Air must pass between two tees that move toward each other. The tees' axes are 94 mm apart in one setting of the tool and 80.8 mm in the other; their ports stay in line and face each other.

Each port is 9.5 mm across with a 10.1 mm barb. It leaves the tee's body 7 mm from the tee's axis and ends at 16 mm. The tee stands on a round boss that reaches 7.8 mm from the same axis, its top 5.5 mm below the ports' centre line. Between the two, another tube crosses underneath, its top 10 mm below the ports' centre line.

The connection must not collapse at 20 kPa of vacuum, and should push back with no more than 3 N when short, because a hand and a small detent hold the setting. It comes off for washing, in contact with egg, at 5 to 50 °C. Three per tool, 6,000 a year.

The 13.2 mm of travel has to come out of about 60 mm between the ports. A plain hose would buckle sideways or down onto the crossing tube; a corrugated one can shorten in line.

It is moulded in silicone of 40 Shore A, soft, washable and able to stretch off its core. The free length is 79 mm, which fits the longer setting without tension. Smooth cuffs, 9 mm long, with a bore that narrows from 9.1 at the mouth to 8.5, grip the barbs. The lower edge of each cuff meets the boss under its tee by 0.3 mm, and the soft silicone gives way.

Between them lie 12 waves, 14.7 mm over the rounded crests and 9.7 at the roots. The crest radius of 7.3 mm leaves 2.7 mm above the crossing tube. Each wave shortens from 5.1 to 4.0 mm, while its two walls fill only about 2.4 mm, so the folds do not close solid.

The hose may still bow. With a mean wall radius of 5.35 mm and 48 mm of folds when short, a column held at both ends stays straight up to about 2π² × 5.35² / 48 = 12 mm of shortening, and the travel is 13.2. With the vacuum off it can therefore come to lie on the crossing tube; at 20 kPa the vacuum pulls with about 2 N and should draw it straight. This needs a test in the short setting, with the vacuum on and off.

The wall is 1.5 mm along the radius, a compromise between collapse and push-back. I estimate about 2 N when short; both need a test.

CAD program (CadQuery, mm):

```python
"""Corrugated hose. Corrugated hose between two tees, drawn at its free length; it folds up in the shorter setting. z runs along the hose from the end of one cuff, 7.5 mm from that tee's axis."""

from math import radians, tan
import cadquery as cq

DRAFT = 1  # degrees; the cuffs' bores taper by about twice this
ROW_PITCH = 47
CUFF_X, CUFF_D, CUFF_L, CUFF_BORE = 7.5, 14.5, 9, 8.5
CONNECTOR_L = 2 * (ROW_PITCH - CUFF_X)
WAVES, WAVE_CREST_D, WAVE_ROOT_D = 12, 15.4, 9
WAVE_WALL = 1.5  # along the radius; by calculation, not yet by test, the folds bear about 0.4 bar of vacuum in silicone of 40 Shore A


def lean(length, angle=DRAFT):
    """What a drafted face gains over its length."""
    return length * tan(radians(angle))


def turned(points, rounded_from, radius):
    """The closed outline turned about z, with its corners further than rounded_from from both ends filleted."""
    corners = cq.selectors.BoxSelector((0, rounded_from, -1), (WAVE_CREST_D, CONNECTOR_L - rounded_from, 1))
    outline = cq.Sketch().polygon(points + points[:1]).vertices(corners).fillet(radius)
    return cq.Workplane("XZ").placeSketch(outline).revolve(360, (0, 0, 0), (0, 1, 0))


WAVE_STEP = (CONNECTOR_L - 2 * CUFF_L) / (2 * WAVES)
WAVE_ZIGZAG = [((WAVE_CREST_D if k % 2 else WAVE_ROOT_D) / 2, CUFF_L + k * WAVE_STEP) for k in range(2 * WAVES + 1)]


def with_cuffs(cuff, waves):
    return cuff + waves + [(r, CONNECTOR_L - z) for r, z in reversed(cuff)]


def connector_room():
    waves = [(r - WAVE_WALL, z) for r, z in WAVE_ZIGZAG[1:-1]]
    cuff = [(0, 0), (CUFF_BORE / 2 + lean(CUFF_L, 2 * DRAFT), 0), (CUFF_BORE / 2, CUFF_L + 0.6)]
    return turned(with_cuffs(cuff, waves), rounded_from=CUFF_L + 1, radius=0.5)


section = with_cuffs([(0, 0), (CUFF_D / 2, 0), (CUFF_D / 2, CUFF_L - 1.5), (CUFF_BORE / 2 + WAVE_WALL, CUFF_L + 0.4)], WAVE_ZIGZAG[1:-1])
hose = turned(section, rounded_from=CUFF_L - 2, radius=0.6).cut(connector_room())

result = hose
```
